The column turns on a welding robot's base and carries its shoulder. Datum: base axis, heights from the floor, x forward, y left.

- Base reducer, from below: face at 368, spigot 204 × 30, eighteen M10 on 236. Its motor stands above: face at 430, pilot 130, four M10 on 165, 142 square, 237 tall.
- Shoulder reducer, same pattern: axis along y at x 260, height 675, face at y −52 looking outward. Its motor, same pattern, faces it from y +10.
- Stop pin, 30 mm, enters the 368 face at x 156, 46 deep. An overrun pushes it sideways with 50 kN, 50 mm below that face.
- A fixed drum, 434 across, ends at height 393; the column closes it from above.
- A cable bundle rises at x −180. Clamps, hood, an M6 earth screw and two zeroing gauges screw on. Two pads on the right side take accessories, with two M8 each.

Peak torque is 2,000 N m at the base and 2,200 at the shoulder. An overrun at the shoulder puts 105 kN on a stop on its reducer's case, 124 mm from the axis: 13,000 N m. Oil inside, spatter and wet outside. 400 a year; keep it light.

Two reducer seats at right angles, joined by a hollow upright, suit a casting. I choose A356-T6 in sand, with 3 mm of stock on the machined faces.

A plate 534 mm across and 12 thick covers the drum and clears it by 3 mm. Under it a skirt 276 mm across holds the base reducer. The motor stands in a well that is open above, so it lifts straight out. The well's side walls are 15 mm. A conical haunch inside it ties the near wall to the ring round the shoulder reducer, where the 2,200 N m enters, and 13,000 in an overrun. Where the upright is narrowest, some 240 mm from back to front, its two side walls alone then see 13,000,000 / (2 × 15 × 240² / 6) = 45 MPa; A356-T6 yields at about 165. Liquid would collect in the well, so a cored opening of 24 × 14 drains it through the far wall.

The cables pass a 150 × 56 slot in the plate. The stop pin's socket is bored into a thickened boss. A 50 kN blow still presses over 350 MPa on the socket's edge, so it must be inspected after an overrun.

CAD program (CadQuery, mm):

```python
"""Column."""

from math import atan2, cos, degrees, hypot, radians, sin, tan
import cadquery as cq

SHOULDER_X, SHOULDER_Z = 260, 675
MASTERING = {"A2": -88}  # where each gauge pin finds its notch
STOCK = 3  # on the machined faces of castings
DRAFT = 1.5  # degrees, on what a pattern or a core box forms
LEAD_IN = 0.5
PITCH = {3: 0.5, 4: 0.7, 5: 0.8, 6: 1, 8: 1.25, 10: 1.5, 12: 1.75}
LARGE_MOTOR = dict(circle=165, pilot=130)
LARGE_REDUCER = dict(body=204, back=30, circle=236, screws=18, standoff=62)
STOP_PIN_R = 156
STOP_SOCKET_D = 30
STOP_SOCKET_DEEP = 46
STOP_BOSS_TOP = 432
GAUGE_1_R, GAUGE_1_ANGLE = 240, 212
PLATE_R, PLATE_UNDER, PLATE_WIDEST, PLATE_TOP = 267, 396, 399, 408
MOTOR_1_Z, WELL_FLOOR, COLUMN_WALL, COLUMN_BLEND = 430, 418, 15, 10
REDUCER_2_Y, SHOULDER_R, SHOULDER_DEEP = -52, 138, 55
REDUCER_1_Z = MOTOR_1_Z - LARGE_REDUCER["standoff"]
COLUMN_PLAN = [(420, -49), (300, -49), (220, -50), (160, -59), (100, -87), (40, -112), (-30, -117), (-92, -102), (-119, -60), (-125, 0),
               (-119, 60), (-92, 102), (-30, 117), (50, 112), (140, 84), (230, 46), (320, 10), (420, -6)]
COLUMN_BACK = [(-140, 492), (-100, 510), (-35, 541), (12, 574), (56, 618), (102, 676), (160, 762)]
COLUMN_FRONT = [(383, 622), (354, 560), (302, 502), (246, 457), (208, 424), (200, 400)]
COLUMN_PADS = [((222, 456), (258, 514), -124), ((96, 516), (134, 562), -112)]  # from, to, face
COLUMN_GUSSET = [(-46, 404), (-118, 404), (-108, 452), (-46, 452)]  # under the front pad: y, z
HAUNCH_R, HAUNCH_FROM, HAUNCH_TO = 195, -72, 30  # a cone in the well ties the near wall to the shoulder's ring
WELL_DRAIN = dict(x=110, width=24, height=14)  # cored through the far wall, its sill just under the well's floor
PLATE_RIBS = [(132, -218), (52, -240), (-128, -214)]  # x, outer end
LOOP_R = 180  # the harness behind the drum


def top(z=0, x=0, y=0, turn=0):
    return cq.Plane((x, y, z), (cos(radians(turn)), sin(radians(turn)), 0), (0, 0, 1))


def under(z=0, x=0, y=0, turn=0):
    return cq.Plane((x, y, z), (cos(radians(turn)), sin(radians(turn)), 0), (0, 0, -1))


def near(y=0, x=0, z=0):
    return cq.Plane((x, y, z), (1, 0, 0), (0, -1, 0))


def far(y=0, x=0, z=0):
    return cq.Plane((x, y, z), (1, 0, 0), (0, 1, 0))


def polar(r, angle, about=(0, 0)):
    return about[0] + r * cos(radians(angle)), about[1] + r * sin(radians(angle))


def bolt_circle(d, count, start=0):
    return [polar(d / 2, start + 360 * k / count) for k in range(count)]


def inset(points, by):
    """The points of a clockwise outline, moved inward."""
    moved, last = [], len(points) - 1
    for k, (x, y) in enumerate(points):
        a, b = points[max(k - 1, 0)], points[min(k + 1, last)]
        sides = [cq.Vector(x - a[0], y - a[1], 0), cq.Vector(b[0] - x, b[1] - y, 0)]
        way = sum((v.normalized() for v in sides if v.Length > 0), cq.Vector(0, 0, 0)).normalized()
        moved.append((x + by * way.y, y - by * way.x))
    return moved


def outline(corners):
    """A polygon of corners (x, y) or (x, y, radius)."""
    points = [c[:2] for c in corners]
    sketch = cq.Sketch().polygon([*points, points[0]])
    for x, y, *radius in corners:
        if radius:
            sketch = sketch.reset().vertices(cq.NearestToPointSelector((x, y, 0))).fillet(radius[0])
    return sketch.reset()


def oblong(w, h, r, at=(0, 0), angle=0):
    sketch = cq.Sketch().push([at])
    if 2 * r >= h:
        return sketch.slot(w - h, h, angle).reset()
    return sketch.rect(w, h, angle).reset().vertices().fillet(r).reset()


def slab(w, h, r, start, end, plane, taper, at=(0, 0), angle=0):
    """A drafted oblong between two heights above a plane."""
    draw = abs(end - start) * tan(radians(taper))
    foot = oblong(w, h, r, at, angle)
    head = oblong(w - 2 * draw, h - 2 * draw, r - draw, at, angle)
    return (
        cq.Workplane(plane)
        .workplane(offset=start)
        .placeSketch(foot, head.moved(cq.Location(cq.Vector(0, 0, end - start))))
        .loft(ruled=True)
    )


def spin(profile, plane=top()):
    """Revolves corners (radius, height) or (radius, height, fillet) about a plane's normal."""
    section = cq.Plane(plane.origin, plane.xDir, plane.yDir * -1)
    return cq.Workplane(section).placeSketch(outline(profile)).revolve(360, (0, 0, 0), (0, 1, 0))


def seat(name, plane, d, depth, fit=False):
    mouth = [(d / 2 + LEAD_IN, 0), (d / 2, -LEAD_IN)] if fit else [(d / 2, 0)]
    return name, plane, [(0, 0)], [(0, 0), *mouth, (d / 2, -depth), (0, -depth)]


def facing(name, plane, d, rise=STOCK + 1):
    return name, plane, [(0, 0)], [(0, 0), (d / 2, 0), (d / 2, rise), (0, rise)]


def drilled(name, plane, d, depth, at=((0, 0),)):
    return name, plane, at, [(0, 0), (d / 2, 0), (d / 2, -depth), (0, -depth - d / 2 * tan(radians(20)))]


def tapped(name, plane, d, depth, at=((0, 0),)):
    r, deep = round(d - PITCH[d], 1) / 2, depth + 3 * PITCH[d]
    return name, plane, at, [(0, 0), (d / 2, 0), (d / 2, -depth), (r, -depth), (r, -deep), (0, -deep - r * tan(radians(20)))]


def gauge_holes(plane, through):
    return [tapped("gauge", plane, 8, 10), drilled("way of the gauge pin", plane, 4, through)]


def machine(part, cuts):
    for name, plane, at, profile in cuts:
        room = spin(profile).val()
        rooms = cq.Workplane(plane).pushPoints(at).eachpoint(lambda place: room.moved(place), True)
        part = part.cut(rooms, clean=False).tag(name)
    return part


LOOP_CLAMP = dict(pitch=53)
CONDUIT_CLAMP = dict(pitch=62)
CASE_SCREWS = bolt_circle(LARGE_REDUCER["circle"], LARGE_REDUCER["screws"])


def pair(pitch):
    return [(-pitch / 2, 0), (pitch / 2, 0)]


SHOULDER = near(REDUCER_2_Y, SHOULDER_X, SHOULDER_Z)
MOTOR_2_SEAT = cq.Plane((SHOULDER_X, REDUCER_2_Y + LARGE_REDUCER["standoff"], SHOULDER_Z), (0, 0, 1), (0, 1, 0))
LOOP_HEAD = 138  # degrees round the column
UPPER_CLAMP = under(PLATE_UNDER - 12, *polar(LOOP_R - 7.5, LOOP_HEAD), LOOP_HEAD)
PLATE_CLAMP = top(PLATE_TOP + 2, -55, -165, 90)
PLATE_SLOT = top(PLATE_TOP, -LOOP_R, 0, 90)
HOOD_SCREWS = [(20, -49), (20, 49)]
PLATE_LEADS = [(-70, 165), (45, 175)]
OIL_PLUGS = [(-83, 28), (83, -28)]  # beside the motor flange
STOP_STUD = under(REDUCER_1_Z + STOP_SOCKET_DEEP, STOP_PIN_R)
GAUGE_1 = top(PLATE_TOP + 10, *polar(GAUGE_1_R, GAUGE_1_ANGLE), GAUGE_1_ANGLE)
GAUGE_2_R, GAUGE_2_LUG = 151, 26
GAUGE_2 = far(REDUCER_2_Y - STOCK + GAUGE_2_LUG, *polar(GAUGE_2_R, -MASTERING["A2"], (SHOULDER_X, SHOULDER_Z)))
COLUMN_EARTH = top(PLATE_TOP + 4, 0, 228)


def motor_holes(plane):
    """The motor's screws stop short of the oil room; only the plugged ways open into it."""
    return [
        tapped("motor screws", plane, 10, 18.5, bolt_circle(LARGE_MOTOR["circle"], 4, 45)),
        drilled("oil ways", plane, 8.5, 30, OIL_PLUGS),
        tapped("oil plugs", plane, 10, 13, OIL_PLUGS),
    ]


COLUMN_CUTS = [
    facing("face for reducer 1", under(REDUCER_1_Z), 2 * SHOULDER_R),
    facing("seat of the stop pin", under(REDUCER_1_Z, STOP_PIN_R), 62),
    seat("seat of reducer 1", under(REDUCER_1_Z), LARGE_REDUCER["body"], LARGE_REDUCER["back"] + 2, True),
    tapped("case screws 1", under(REDUCER_1_Z), 10, 22, CASE_SCREWS),
    seat("socket of the stop pin", under(REDUCER_1_Z, STOP_PIN_R), STOP_SOCKET_D, STOP_SOCKET_DEEP),
    tapped("stud of the stop pin", STOP_STUD, 10, 22),
    facing("face for motor 1", top(MOTOR_1_Z), 194),
    seat("pilot of motor 1", top(MOTOR_1_Z), LARGE_MOTOR["pilot"], 19, True),
    facing("bare seat of the earth lug", COLUMN_EARTH, 22),
    facing("face for reducer 2", SHOULDER, 2 * SHOULDER_R + 2),
    seat("seat of reducer 2", SHOULDER, LARGE_REDUCER["body"], LARGE_REDUCER["back"] + 2, True),
    tapped("case screws 2", SHOULDER, 10, 26, CASE_SCREWS),
    facing("face for motor 2", MOTOR_2_SEAT, 202),
    seat("pilot of motor 2", MOTOR_2_SEAT, LARGE_MOTOR["pilot"], 19, True),
    *motor_holes(MOTOR_2_SEAT),
    facing("seat of gauge 2", GAUGE_2, 22, STOCK),
]
PLATE_HOLES = drilled("holes for the fixture, not shown", top(PLATE_TOP), 7, 13, bolt_circle(490, 3, 30))
PAD_HOLES = [drilled("accessory holes", near(face), 6.8, 92, ends) for *ends, face in COLUMN_PADS]
BACK_HOLES = [drilled("their far ends, not shown", far(y), 6.8, 90, [(x, -z) for x, z in pad[:2]]) for pad, y in zip(COLUMN_PADS, (52, 102))]
COLUMN_JIG = [
    *[tapped("accessory holes", near(face), 8, 14, ends) for *ends, face in COLUMN_PADS],
    *motor_holes(top(MOTOR_1_Z)),
    *gauge_holes(GAUGE_1, 24),
    *gauge_holes(GAUGE_2, GAUGE_2_LUG + 2),
    tapped("earth screw", COLUMN_EARTH, 6, 19),
    tapped("loop clamp", UPPER_CLAMP, 6, 12, pair(LOOP_CLAMP["pitch"])),
    tapped("conduit clamp", PLATE_CLAMP, 6, 17, pair(CONDUIT_CLAMP["pitch"])),
    tapped("hood", PLATE_SLOT, 5, 15, HOOD_SCREWS),
    tapped("lead clamp", top(PLATE_TOP), 6, 15, PLATE_LEADS),
]


def column_side(wall=0):
    """The upright seen from the side; with a wall, what lies behind its front web."""
    nose = inset(COLUMN_FRONT, wall)
    side = cq.Workplane(near(150)).spline(nose).lineTo(-140, nose[-1][1])
    if wall:
        side = side.lineTo(-140, 800).lineTo(SHOULDER_X, 800)
    else:
        side = side.lineTo(*COLUMN_BACK[0]).spline(COLUMN_BACK)
    return side.close().extrude(300)


def column_room():
    """The well in which motor 1 stands"""
    return (
        cq.Workplane(top(WELL_FLOOR))
        .spline(inset(COLUMN_PLAN, COLUMN_WALL)[1:-1])
        .lineTo(325, -20)
        .close()
        .extrude(800 - WELL_FLOOR)
        .intersect(column_side(COLUMN_WALL + 3))
        .cut(cq.Workplane(SHOULDER).workplane(offset=-200).circle(SHOULDER_R - 3).extrude(300))
        .cut(spin([(0, HAUNCH_FROM), (SHOULDER_R - 4, HAUNCH_FROM), (HAUNCH_R, HAUNCH_TO), (HAUNCH_R, 100), (0, 100)], SHOULDER))
    )


def column_casting():
    r = LARGE_REDUCER
    column = (
        cq.Workplane(top(PLATE_TOP - 4))
        .spline(COLUMN_PLAN)
        .lineTo(430, -28)
        .close()
        .extrude(800 - PLATE_TOP + 4)
        .intersect(column_side())
        .union(cq.Workplane(top(PLATE_UNDER + 4)).circle(PLATE_R - 10).extrude(PLATE_TOP - PLATE_UNDER - 4))
    )
    column = (
        column.edges()
        .filter(lambda e: e.geomType() == "BSPLINE" and e.BoundingBox().zmax < PLATE_TOP + 0.1)
        .fillet(COLUMN_BLEND)
        .cut(spin([(0, -SHOULDER_DEEP), (104, -SHOULDER_DEEP), (116, -200), (0, -200)], SHOULDER))
    )
    for a, b, face in COLUMN_PADS:
        middle, slant = ((a[0] + b[0]) / 2, (a[1] + b[1]) / 2), degrees(atan2(b[1] - a[1], b[0] - a[0]))
        column = column.union(slab(hypot(b[0] - a[0], b[1] - a[1]) + 30, 30, 10, 44, -face, near(), 3, middle, slant))
    gusset = cq.Workplane("YZ").workplane(offset=COLUMN_PADS[0][0][0] - 16).polyline(COLUMN_GUSSET).close().extrude(14)
    column = (
        column.union(gusset)
        .cut(column_room())
        .cut(spin([(0, STOCK), (SHOULDER_R + 2.5, STOCK), (SHOULDER_R + 4, 40), (0, 40)], SHOULDER))
        .cut(cq.Workplane(SHOULDER).workplane(offset=STOCK).center(-SHOULDER_R, 55).rect(80, 80).extrude(40 - STOCK))
        .union(spin([(0, STOCK), (SHOULDER_R, STOCK), (SHOULDER_R, -SHOULDER_DEEP, 12), (101, -SHOULDER_DEEP),
                     (98, -r["standoff"] - STOCK), (0, -r["standoff"] - STOCK)], SHOULDER))
        .union(cq.Workplane(GAUGE_2).workplane(offset=-GAUGE_2_LUG).placeSketch(oblong(38, 50, 12, (0, 11))).extrude(GAUGE_2_LUG + 2))
    )

    # Plate, with the skirt round reducer 1
    column = column.union(
        spin([(0, REDUCER_1_Z - STOCK), (SHOULDER_R - 1, REDUCER_1_Z - STOCK), (SHOULDER_R, PLATE_UNDER, 4), (PLATE_R, PLATE_UNDER, 3),
              (PLATE_R - 0.5, PLATE_TOP, 5), (108, PLATE_TOP), (95, MOTOR_1_Z + STOCK), (0, MOTOR_1_Z + STOCK)])
    )
    stop_foot = (
        cq.Workplane("XY")
        .placeSketch(outline([(115, -70), (STOP_PIN_R + 24, -32, 20), (STOP_PIN_R + 24, 32, 20), (115, 70)]))
        .extrude(PLATE_UNDER + 1 - REDUCER_1_Z + STOCK, taper=2)
        .rotate((0, 0, 0), (1, 0, 0), 180)
        .translate((0, 0, PLATE_UNDER + 1))
    )
    column = (
        column.union(stop_foot)
        .union(cq.Workplane(COLUMN_EARTH).workplane(offset=-5).circle(9).extrude(5 + STOCK, taper=DRAFT))
        .union(cq.Workplane(top(PLATE_TOP, STOP_PIN_R)).circle(24).extrude(STOP_BOSS_TOP - PLATE_TOP, taper=12))
    )
    for x, end in PLATE_RIBS:
        rib = (
            cq.Workplane("YZ")
            .workplane(offset=x - 16)
            .polyline([(end, PLATE_TOP - 1), (end + 4, PLATE_TOP + 4), (end + 130, PLATE_TOP + 12), (end + 160, PLATE_TOP - 1)])
            .close()
            .extrude(32)
            .intersect(cq.Workplane(top(PLATE_TOP - 2, x)).rect(30, 600).extrude(16, taper=8))
        )
        column = column.union(rib)
    for end in (PLATE_UNDER, PLATE_TOP - 4):  # where the ingate is cut off
        column = column.union(slab(74, 16, 3, PLATE_WIDEST, end, top(), 3, (0, PLATE_R - 7.5)))
    column = (
        column.union(slab(72, 46, 8, -11, 0, GAUGE_1, 3, (-12, 0)))
        .union(slab(86, 42, 6, -3, 0, PLATE_CLAMP, 3))
        .union(slab(84, 36, 6, -13, 0, UPPER_CLAMP, 3, (-6, 0)))
    )
    for end in (-14, COLUMN_BLEND):
        column = column.cut(slab(150, 56, 28, PLATE_WIDEST - PLATE_TOP, end, PLATE_SLOT, -5))
    drain = far(0, WELL_DRAIN["x"], WELL_FLOOR - 1 + WELL_DRAIN["height"] / 2)
    column = (
        column.cut(cq.Workplane(PLATE_SLOT).placeSketch(oblong(28, 114, 7, (HOOD_SCREWS[0][0], 0))).extrude(COLUMN_BLEND + 2))
        .cut(slab(WELL_DRAIN["width"], WELL_DRAIN["height"], 6, 66, 112, drain, -DRAFT))
    )
    bore, pilot = r["body"] / 2 - STOCK, LARGE_MOTOR["pilot"] / 2 - STOCK
    for plane in (under(REDUCER_1_Z), SHOULDER):
        column = column.cut(
            spin([(0, 40), (bore, 40), (bore, -r["back"] - 4, 3), (pilot, -r["back"] - 4),
                  (pilot, -r["standoff"] - 8), (0, -r["standoff"] - 8)], plane)
        )
    return column


column = machine(column_casting(), [PLATE_HOLES, *PAD_HOLES, *BACK_HOLES, *COLUMN_CUTS])

# root of the ingate, not shown
ingate = cq.Workplane(under(PLATE_TOP - 2, 0, PLATE_R + 12.1)).placeSketch(oblong(104, 24, 11)).extrude(11)
column = column.cut(ingate, clean=False)

result = machine(column, COLUMN_JIG)
```
